- Joins a folding drone arm to the frame. The same part should serve all four corners; 800 a year.
- Datum: the upright pivot axis at mid-height; u points outward, w across, z up.
- Frame: a lower plate with its top at z = -7, inboard of u = -44, and an upper plate with its underside at z = 10.5, inboard of u = -37. M3 screws at (-48.5, 6.1) and (-57.5, -6.1) in each.
- Arm: two ears, 13.9 mm high over their bushes, radius 8.5, with a finger reaching 20.5 behind the pivot. It folds 120° to either hand.
- Two stub pins, M5 x 0.5, from above and below.
- Lock pin at u = -11, put in from below: up to 7 mm thick below z = 6.3, 4 mm above, sliding 3.3 down.
- Stop dowel 2.5 x 20 at u = -15, w = 6.5 or -6.5 by hand.
- Three motor leads pass along u in a 7 mm soft liner.
- Loads: 2.5 N m lifting, 9 N m sideways.

Fine threads in thin walls and 9 N m sideways ask for a strong alloy, so the fork is milled from 7075 and anodised.

It is 18 mm wide and 21 high. A 14 mm slot takes the ears with 0.1 mm to spare and leaves two 3.5 mm cheeks, which hold the stub pins' threads. The slot's floor has R3.5 corners, and its mouth is flared for the ears. At the dowel holes, the weakest section, the sideways load gives about 45 MPa.

Inboard, a step in the underside lets the lower plate in. The remaining 17.5 mm fills the gap between the plates and is tapped from both faces.

Holes for the dowel lie on both sides, so one fork suits either hand. The lock pin's hole is 7 mm below and 4 mm above. A 13 mm bore saves weight round the leads, and a 6.8 mm one behind it grips their liner.

The part in CadQuery (millimetres):

```python
"""Hinge fork."""

import math
import cadquery as cq

FOLD = 120
FORK_W, FORK_H, FORK_GAP = 18, 21, 14
FORK_FLOOR, FORK_STEP, FORK_END, FORK_SLOT_R, FORK_FLARE = -23.5, -44, -62, 3.5, 0.8
FORK_SCREWS = [(-48.5, 6.1), (-57.5, -6.1)]
FORK_BORE, FORK_BORE_END = 13, -42  # lightens the fork round the motor leads
PIVOT_THREAD = 5
RETAINER = 0.02
LEAD_IN = 0.3
EAR_R = 8.5
LOCK_U = -11
LOCK_D = 7
LOCK_WAIST = 4
STOP_D, STOP_W, STOP_L, STOP_VENT = 2.5, 6.5, 20, 2
STOP_U = -round((EAR_R + STOP_D / 2 - STOP_W * math.cos(math.radians(FOLD))) / math.sin(math.radians(FOLD)), 1)
LEAD_WAY = 6.8
LINER_D = 7
THREAD_L = 8


def rods(places, d, start, end, plane="XY"):
    """Cylinders square to the plane at the places."""
    return cq.Workplane(plane).workplane(offset=start).pushPoints(places).circle(d / 2).extrude(end - start)


O = [(0, 0)]
FAR = 200
STOPS = [(STOP_U, -STOP_W), (STOP_U, STOP_W)]


def fork_plan():
    half = FORK_W / 2
    return (
        cq.Workplane("XY")
        .moveTo(0, -half)
        .threePointArc((half, 0), (0, half))
        .lineTo(FORK_END + half, half)
        .lineTo(FORK_END, LINER_D / 2 + 1)
        .lineTo(FORK_END, -half)
        .close()
        .extrude(FORK_H / 2, both=True)
        .edges("|Z")
        .filter(lambda e: e.Center().x < FORK_STEP)
        .fillet(2)
    )


def fork_slot():
    """From the side, with a flared mouth."""
    tip, half = FORK_W / 2, FORK_GAP / 2
    return (
        cq.Workplane("XZ")
        .polyline([
            (FORK_FLOOR, -half),
            (tip - 2 * FORK_FLARE, -half),
            (tip + 2 * FORK_FLARE, -half - 2 * FORK_FLARE),
            (tip + 2 * FORK_FLARE, half + 2 * FORK_FLARE),
            (tip - 2 * FORK_FLARE, half),
            (FORK_FLOOR, half),
        ])
        .close()
        .extrude(FORK_W, both=True)
        .edges("|Y and <X")
        .fillet(FORK_SLOT_R)
    )


# the lower plate lies in this step
step = (
    cq.Workplane("XY")
    .box(FAR, FAR, FAR, centered=(False, True, False))
    .translate((FORK_STEP - FAR, 0, -FORK_GAP / 2 - FAR))
)

result = (
    fork_plan()
    .cut(fork_slot())
    .cut(step)
    .cut(rods(O, PIVOT_THREAD, -FAR, FAR))
    .cut(rods(STOPS, STOP_D + RETAINER, -FAR, STOP_L - FORK_H / 2))  # the dowel goes on the side that the arm folds to
    .cut(rods(STOPS, STOP_VENT, 0, FAR))
    .cut(rods([(LOCK_U, 0)], LOCK_WAIST, 0, FAR))
    .cut(rods([(LOCK_U, 0)], LOCK_D, -FAR, 0))
    .cut(rods(FORK_SCREWS, 2.5, -FAR, FAR))
    .cut(rods(FORK_SCREWS, 3, -FAR, THREAD_L - FORK_GAP / 2))
    .cut(rods(FORK_SCREWS, 3, FORK_H / 2 - THREAD_L, FAR))
    .cut(rods(O, FORK_BORE, FORK_BORE_END, FORK_FLOOR + 5, "YZ"))
    .cut(rods(O, LEAD_WAY, FORK_END, FORK_BORE_END, "YZ"))
    # lead-ins of the lock and stop holes
    .faces("<Z")
    .edges("%CIRCLE")
    .filter(lambda e: e.Center().x < LOCK_U / 2)
    .chamfer(LEAD_IN)
)
```
